Design one stiffener for the doors and rear covers of an indoor switchgear panel; 32,000 a year. An internal arc presses on these 3 mm steel sheets from inside with 25 kPa. Four stiffeners cross each sheet, and the most heavily loaded one backs a strip 295 mm high.

The sheets are held at their two upright edges, 756 mm apart, by hinges and hooks or by bolts. The stiffener lies on the inner face. There the door seal and the latch bar leave 699 mm of length, and the frame passes 25 mm from the sheet.

The sheets are powder coated after everything has been joined to them. They must not yield.

The load on one stiffener is 25 kPa x 295 mm = 7.4 N/mm, so the moment at mid-span is 7.4 x 756² / 8 = 0.53 kN m.

A channel folded from 3 mm DC01 takes it. It is 50 mm wide and 24 mm high, which uses nearly all the depth there is. Both its toes are welded to the sheet, which closes it into a box and makes the sheet its second flange. Together they have a section modulus of about 3,870 mm³, hence about 136 MPa. DC01 yields at 140 MPa or more, so the margin is thin and the weld must be sound. Beyond its ends the bare sheet spans the last 30 mm to its supports. There the end load of 7.4 x 756 / 2 = 2.8 kN bends it with about 80 N m. Even if the whole strip shared this, its 295 x 3² / 6 = 443 mm³ would see 180 MPa against its 140, so the bare sheet would yield there. Seal and latch bar leave the stiffener no room to reach further, so the designer of the doors and covers is asked for a flat 50 x 8 of S235, welded on the sheet's outer face at each end, from 60 mm behind the stiffener's end to close to the sheet's edge. It takes the 80 N m at 150 MPa, against a yield of 235 MPa. Until doors and covers have these flats, the need that the sheets must not yield is missed. The covers' bolts pass through it and must be 9 mm longer, and any sign in its way must make room. An arc test must still judge these ends.

It is 696 mm long, to clear seal and latch bar. Two bends and square ends suit a laser and a press brake, and the same steel as the door takes the same powder.

The model, in CadQuery:

```python
"""Door stiffener. Its toes are welded on a sheet at y = 0, which closes it into a box. Four carry the arc pressure across each door, from its hinges
to its hooks, and four across each rear cover, from bolt to bolt.."""

import cadquery as cq

PLATE = 3
STIFFENER_W = 50
STIFFENER_H = 24
STIFFENER_L = 696  # from its ends, flats 50 x 8 on the sheet's outer face must carry the load on to the supports

inside = 1  # bend radius, in thicknesses

hollow = (
    cq.Workplane("XY")
    .box(STIFFENER_L, STIFFENER_H - PLATE, STIFFENER_W - 2 * PLATE, centered=(True, False, True))
    .edges("|X and >Y")
    .fillet(inside * PLATE)
)

channel = (
    cq.Workplane("XY")
    .box(STIFFENER_L, STIFFENER_H, STIFFENER_W, centered=(True, False, True))
    .edges("|X and >Y")
    .fillet((inside + 1) * PLATE)
    .cut(hollow)
)

result = channel
```
